This is the output of a small servo: it carries 0.059 N m from the last pinion to a removable arm, sets the end stops and turns the angle sensor. From the wheel's underside as z 0, an 8-tooth pinion (module 0.3, shift 0.6, 20 degree teeth) drives it at 2.375 to 1, 4.3 mm away up to z 2.95; a 1.2 mm shaft enters 2.75 mm from below, its last 1.5 mm flattened 0.35 mm from the axis, on the side that faces the pinion at mid-travel; and a 4.0 mm bearing bore runs from the ceiling at z 4.05 to z 4.95. A fixed ledge of high-impact polystyrene, part of the case's cover, on the pinion's side, 142 degrees wide with inner radius 2.35, hangs from the ceiling to z 3.15 in a 6.68 mm room and must allow 90 degrees each way. The arm has a 20-tooth spline, 3.8 over 3.4 mm, from z 5.55 to 8.15, and a 1.7 mm thread-forming screw reaching 3.5 mm down; 300,000 a year.

Wheel, stop and spline share the same torque, so I mould them as one piece, with the journal between them. The teeth carry 19.5 N at stall, about 51 MPa on a 2.95 mm face; acetal yields near 65 and also runs well as a bearing.

The ratio gives 19 teeth. The stop tab is 38 degrees wide and reaches to radius 3.2. It starts at the wheel's underside and fills two tooth gaps opposite the pinion. With 90 degrees of travel each way those gaps never reach the mesh, so the tab gets a strong root for nothing. It meets the ledge over 0.85 x 0.75 mm, at 33 MPa. That is a third more than the ledge's polystyrene bears, which yields near 25, so a stall against the stop would dent it. A tab grown to radius 3.25 and to the shoulder's full height would still press at 29 MPa, so the cure lies in the cover: I ask its designer to mould it in ABS, in a clear grade (MABS) to match the clear blue case. That yields near 42, which leaves a fifth in hand, and it shrinks much like the polystyrene, so the ledge and this tab keep their shape.

The journal is 3.95 mm, for 0.05 mm of play, and the spline above it is small enough to pass through the bore. The shaft's socket has one flat and a slight press, so the gear fits in one position without lash.

A 1.35 mm pilot, 4.3 mm deep, takes the arm's screw and stops 1.1 mm short of the shaft's socket.

The model, in CadQuery:

```python
"""Output gear. Wheel, shoulder with the stop tab, journal and spline; a socket with one flat keys it to the feedback shaft."""

import math
import cadquery as cq

WALL = 0.9
LEAD_IN, FINE_LEAD_IN = 0.3, 0.15  # the fine one where a wall or bearing is too small for more
END_PLAY = 0.1  # of each gear stack, pin and trapped part, so that the seams always close
DECK_Z = 11.6  # the floor under the gears; this and the other _Z heights stand over the case's base, and the wheel's underside (OUTPUT_Z) is at 15.65
TOWER_Z = 20.6
TOWER_UNDER = TOWER_Z - WALL
PRESSURE_ANGLE, BACKLASH = 20, 0.02
DEDENDUM, ROOT_ROUND = 1.25, 0.35  # in modules, with a full round root
WHEEL_GAP = 0.2
FACES = (0.55, 1.0, 1.75, 2.95)  # of the second, third, fourth and output wheel: they grow with the torque
LEVELS = [DECK_Z + FINE_LEAD_IN + sum(FACES[:k]) + k * WHEEL_GAP for k in range(len(FACES))]
OUTPUT_WHEEL = (0.3, 19, 0.4, 0.95)  # module, count, shift, addendum
OUTPUT_Z, OUTPUT_FACE = LEVELS[3], FACES[3]
GATES, GATE_WELL_D, GATE_WELL_H, GATE_RING = 3, 0.9, 0.25, 0.7  # wells that sink the gate marks, on a ring of 0.7 of the root circle
GRIP = 0.02
SHAFT_D = 1.2
SHAFT_Z = 8.4
SHAFT_L = 10
FLAT_AT, FLAT_L = 0.35, 1.5  # one flat at each end, on the same side: from the axis, and its length
THRUST_PLAY = END_PLAY / 2
SHOULDER_D, SHOULDER_Z = 4.5, TOWER_UNDER - END_PLAY
TAB_R = 3.2
TAB_ANGLE = 38
JOURNAL_BORE, JOURNAL_PLAY, JOURNAL_Z = 4.0, 0.05, 20.8
SPLINE_D = 3.8
SPLINE_ROOT = 3.4
SPLINE_TEETH = 20
HORN_Z, HORN_H, HORN_ANGLE = 21.2, 3.8, 46
ARM_T = 1.2
SPLINE_TOP = HORN_Z + HORN_H - ARM_T
HORN_PILOT = 1.35
HORN_PILOT_L = 4.3


def polar(radius, angle):
    return radius * math.cos(math.radians(angle)), radius * math.sin(math.radians(angle))


def root_radius(teeth):
    module, count, shift, _ = teeth
    return module * (count / 2 - DEDENDUM + shift)


def tip_radius(teeth):
    module, count, shift, addendum = teeth
    return module * (count / 2 + addendum + shift)


def gate_radius(wheel):
    return GATE_RING * root_radius(wheel)


def gear_outline(teeth, first_tooth):
    """Involute spur teeth with profile shift; one tooth points along first_tooth (degrees)."""
    module, count, shift, _ = teeth
    pressure = math.radians(PRESSURE_ANGLE)
    pitch = module * count / 2
    base, root = pitch * math.cos(pressure), root_radius(teeth)
    foot = max(root + module * ROOT_ROUND, base)
    thickness = module * (math.pi / 2 + 2 * shift * math.tan(pressure)) - BACKLASH / 2

    def half(radius):
        roll = math.acos(base / radius)
        return math.degrees(thickness / (2 * pitch) + math.tan(pressure) - pressure - math.tan(roll) + roll)

    low, high = (math.sqrt(r * r - base * base) for r in (foot, tip_radius(teeth)))
    flank, step = [math.hypot(base, low + (high - low) * k / 4) for k in range(5)], 360 / count
    outline = cq.Workplane("XY").moveTo(*polar(foot, first_tooth - half(foot)))
    for k in range(count):
        middle = first_tooth + k * step
        side, other = ([polar(r, middle + way * half(r)) for r in flank] for way in (1, -1))
        outline = (
            outline.threePointArc(other[1], other[2])
            .threePointArc(other[3], other[4])
            .lineTo(*side[4])
            .threePointArc(side[3], side[2])
            .threePointArc(side[1], side[0])
            .threePointArc(polar(root, middle + step / 2), polar(foot, middle + step - half(foot)))
        )
    return outline.close()


def spline_outline(play, first_tooth):
    """The serration that the output gear and the horn share."""
    step = 360 / SPLINE_TEETH
    corners = ((SPLINE_ROOT, -0.4), (SPLINE_D, -0.1), (SPLINE_D, 0.1), (SPLINE_ROOT, 0.4))
    points = [polar((d + play) / 2, first_tooth + step * (k + part)) for k in range(SPLINE_TEETH) for d, part in corners]
    return cq.Workplane("XY").polyline(points).close()


def sector(inner, outer, middle, angle):
    """A piece of a ring about the origin."""
    start, end = middle - angle / 2, middle + angle / 2
    return (
        cq.Workplane("XY")
        .moveTo(*polar(inner, start))
        .threePointArc(polar(inner, middle), polar(inner, end))
        .lineTo(*polar(outer, end))
        .threePointArc(polar(outer, middle), polar(outer, start))
        .close()
    )


def flat_outline(grip):
    """The section of the feedback shaft's ends, or, with a grip, of their sockets, which bear hardest on the flat and so leave no lash."""
    return (
        cq.Sketch()
        .circle((SHAFT_D - grip) / 2)
        .push([(FLAT_AT - 2 * grip + SHAFT_D / 2, 0)])
        .rect(SHAFT_D, SHAFT_D, mode="s")
        .reset()
    )


def lead_in(z, d, way, size=LEAD_IN):
    """The countersink at the mouth of a bore; way is +1 for a mouth that looks up."""
    return cq.Solid.makeCone(d / 2 + size, d / 2, size, cq.Vector(0, 0, z), cq.Vector(0, 0, -way))


def shaft_socket(depth):
    """The room for an end of the feedback shaft, from its mouth at z = 0 upward: round, then with the flat, which has a ramp."""
    round_l = depth - FLAT_L + END_PLAY
    return (
        cq.Workplane("XY")
        .placeSketch(flat_outline(GRIP))
        .extrude(depth)
        .union(cq.Workplane("XY").circle((SHAFT_D - GRIP) / 2).extrude(round_l))
        .union(cq.Workplane(obj=lead_in(round_l, SHAFT_D - GRIP - 2 * LEAD_IN, -1)))
        .union(cq.Workplane(obj=lead_in(0, SHAFT_D - GRIP, -1, FINE_LEAD_IN)))
    )


def gate_wells(wheel):
    """Wells in a wheel's face at z = 0, in which the marks of the gates lie below the running face."""
    well = cq.Solid.makeCone(GATE_WELL_D / 2, GATE_WELL_D / 2 - GATE_WELL_H / 2, GATE_WELL_H)
    return cq.Workplane("XY").polarArray(gate_radius(wheel), 0, 360, GATES).eachpoint(lambda loc: well.moved(loc))


shoulder, journal, top = (z - OUTPUT_Z for z in (SHOULDER_Z, JOURNAL_Z, SPLINE_TOP))
spline = (
    spline_outline(0, HORN_ANGLE)
    .extrude(top)
    .intersect(cq.Workplane(obj=cq.Solid.makeCone(SPLINE_D / 2 - LEAD_IN + top, SPLINE_D / 2 - LEAD_IN, top)))
)
gear = (
    gear_outline(OUTPUT_WHEEL, 180 / OUTPUT_WHEEL[1])
    .extrude(OUTPUT_FACE)
    .union(cq.Workplane("XY").circle(SHOULDER_D / 2).extrude(shoulder))
    .union(sector(JOURNAL_BORE / 2, TAB_R, 180, TAB_ANGLE).extrude(shoulder - THRUST_PLAY))
    .union(cq.Workplane("XY").circle((JOURNAL_BORE - JOURNAL_PLAY) / 2).extrude(journal))
    .union(spline)
    .cut(shaft_socket(SHAFT_Z + SHAFT_L - OUTPUT_Z))
    .cut(gate_wells(OUTPUT_WHEEL))
    .cut(cq.Workplane("XY", origin=(0, 0, top)).circle(HORN_PILOT / 2).extrude(-HORN_PILOT_L))
    .cut(cq.Workplane(obj=lead_in(top, HORN_PILOT, 1)))
)

result = gear
```
